A toothed belt on a robot's slide can go slack for a moment and climb off an idler. Each idler needs a guard that keeps the belt on.

- Datum: the idler screw's axis, M4.
- Idler: two flanged bearings side by side with a shim at each end, 9 mm long in all. The flanges are 11.6 mm across and stand 0.8 mm above the 10 mm running face.
- Belt: 6 mm wide; its outside runs 6.4 mm from the axis.
- The guard is held by the idler's screw, between its 7 mm head and the mounting face. The belt's middle must lie 5.5 mm from that face.
- It must not touch the belt or the turning rings, and must leave the belt's two runs free.
- Indoor air, handled by students.
- Each slide has five: 1,000 a year.

The gap over the belt decides whether this works: it must be smaller than the 0.8 mm flange that the belt would have to climb. I bend a strip into a U round the idler, with the inside of its bridge 7 mm from the axis. That leaves 0.6 mm over the belt. It works only where the bridge stands over the belt, so each guard is turned to suit its idler before the screw is tightened. At the rear end of the fixed rail the belt passes over the top of its idler, so I have that guard fitted bridge up; with its bridge below, it would hold nothing. The part is the same for all five.

The legs are 9 mm apart inside, so they rest on the shims and stay off the turning rings. In 1 mm strip the U is 11 mm across, which puts the belt's middle 5.5 mm from the mounting face. Each leg has a 4.1 mm hole and a round end, so the idler's own screw holds the guard. The strip is 7 mm wide, and the belt's runs leave past its edges.

DC01 steel bends easily to the 0.5 mm inside radius. The blank is laser cut and bent over a mandrel, which needs no press tool at 1,000 a year. Tumbling takes off the sharp edges, and zinc plating keeps off rust.

The part in FreeCAD (millimetres):

```python
"""Belt guard. A U of strip on the idler's screw, which runs along z; the bridge lies toward +x, and is fitted over the belt."""

import FreeCAD as App
import Part
from FreeCAD import Vector

GRID_HOLE = 4.1
BEARING_W = 4
SHIM_T = 0.5
GUARD_T = 1
GUARD_W = 7
GUARD_REACH = 8
GUARD_R = 0.5
IDLER_STACK = 2 * (GUARD_T + SHIM_T + BEARING_W)


def fillet_end(shape, x, radius):
    """Round the edges along y at the shape's +x end."""
    edges = [e for e in shape.Edges if abs(e.CenterOfMass.x - x) < 0.01 and abs(e.CenterOfMass.y) < 0.01]
    return shape.makeFillet(radius, edges)


# round ends
r = GUARD_W / 2
sides = Part.makePolygon([Vector(0, -r, 0), Vector(GUARD_REACH, -r, 0), Vector(GUARD_REACH, r, 0), Vector(0, r, 0)])
end = Part.Arc(Vector(0, r, 0), Vector(-r, 0, 0), Vector(0, -r, 0)).toShape()
guard = Part.Face(Part.Wire(sides.Edges + [end])).extrude(Vector(0, 0, IDLER_STACK))
guard = fillet_end(guard, GUARD_REACH, GUARD_R + GUARD_T)

# room for the belt
inside = Part.makeBox(
    3 * GUARD_REACH, 2 * GUARD_W, IDLER_STACK - 2 * GUARD_T,
    Vector(GUARD_REACH - GUARD_T - 3 * GUARD_REACH, -GUARD_W, GUARD_T),
)
guard = guard.cut(fillet_end(inside, GUARD_REACH - GUARD_T, GUARD_R))

# the screw's hole
guard = guard.cut(Part.makeCylinder(GRID_HOLE / 2, IDLER_STACK))

result = guard
Part.show(result)
```
